Please draw the axle for the mower's front caster wheels. Zero is the wheel's middle, measured along the axle.

The wheel turns on two sealed ball bearings, 12 mm bore and 8 wide, at -24 to -16 and 16 to 24. Their outer rings are fixed in the wheel, and the inner rings stand still. A steel arm on one side carries the load: its inner face is at -28, and an M6 screw comes through it from outside. On the other side a light guard hoop is screwed on the same way, with its inner face at 28.

The wheel must stay on the axle before the hoop is fitted, and the wheel is changed with its bearings in the field, without a press. At worst the mower's whole 200 N comes down on one caster. It works in wet grass and soil. 4,000 a year.

The arm holds the axle at one end only, so 200 N bends it there: with 100 N at each bearing's middle, the moment at -24 is 100 × 4 + 100 × 44 = 4,800 N mm. On 12 mm with an M6 hole inside that is about 30 MPa, easy for 303 stainless turned from bar.

A collar 16 mm across fills the 4 mm between arm and bearing. It gives the screwed joint a wide face against tilting, and stops the inner ring.

The rest is 12 g6, a sliding fit of 11.983 to 11.994 mm, which the model rounds to 11.98. That is allowed because the inner rings don't turn under load, and it lets the wheel slide off with its bearings by hand. A groove just past 24 takes a retaining clip, with 0.2 mm of end play, so the wheel stays on without the hoop.

Both ends are tapped M6, 12 mm deep.

The model, in FreeCAD:

```python
"""Caster axle."""

import math
import FreeCAD as App
import Part
from FreeCAD import Vector


def tan(angle):
    return math.tan(math.radians(angle))


M6_BLIND = (6, 12, 5, 15)
CASTER_HALF = 24
FORK_X = 28


def section(points):
    """Half a section (radius, z), to revolve about z."""
    corners = [Vector(r, 0, z) for r, z in points]
    return Part.Face(Part.makePolygon(corners + corners[:1]))


def tapped(place, d, depth, drill, drill_depth):
    """A blind tapped hole into -z of its place, with the drill's point."""
    profile = [(0, 0), (d / 2, 0), (d / 2, -depth), (drill / 2, -depth), (drill / 2, -drill_depth), (0, -drill_depth - drill / 2 / tan(59))]
    hole = section(profile).revolve(Vector(0, 0, 0), Vector(0, 0, 1), 360)
    return hole.transformed(place.toMatrix())


def ring(inner, outer, z0, z1):
    """A ring."""
    profile = [(inner, z0), (outer, z0), (outer, z1), (inner, z1)]
    return section(profile).revolve(Vector(0, 0, 0), Vector(0, 0, 1), 360)


def bored(profile):
    """Half a section from the axis out to this profile (radius, z); revolved, it is the solid axle."""
    return section([(0, profile[0][1]), *profile, (0, profile[-1][1])])


AXLE_R = 5.99  # rounded; turn it to 12 g6 (11.983 to 11.994 across), a sliding fit in the bearings, whose inner rings stand still
CASTER_AXLE = [(7.5, -FORK_X), (8, 0.5 - FORK_X), (8, -CASTER_HALF), (AXLE_R, -CASTER_HALF), (AXLE_R, FORK_X - 0.5), (5.5, FORK_X)]
CASTER_GROOVE = (4.5, CASTER_HALF + 0.2, 1.15)  # DIN 6799, size 9; the wheel has 0.2 of end play

radius, z, width = CASTER_GROOVE
top = App.Placement(Vector(0, 0, FORK_X), App.Rotation())
bottom = App.Placement(Vector(0, 0, -FORK_X), App.Rotation(Vector(1, 0, 0), 180))

axle = bored(CASTER_AXLE).revolve(Vector(0, 0, 0), Vector(0, 0, 1), 360)
axle = axle.cut([ring(radius, 7, z, z + width), tapped(top, *M6_BLIND), tapped(bottom, *M6_BLIND)])

result = axle.removeSplitter()
Part.show(result)
```
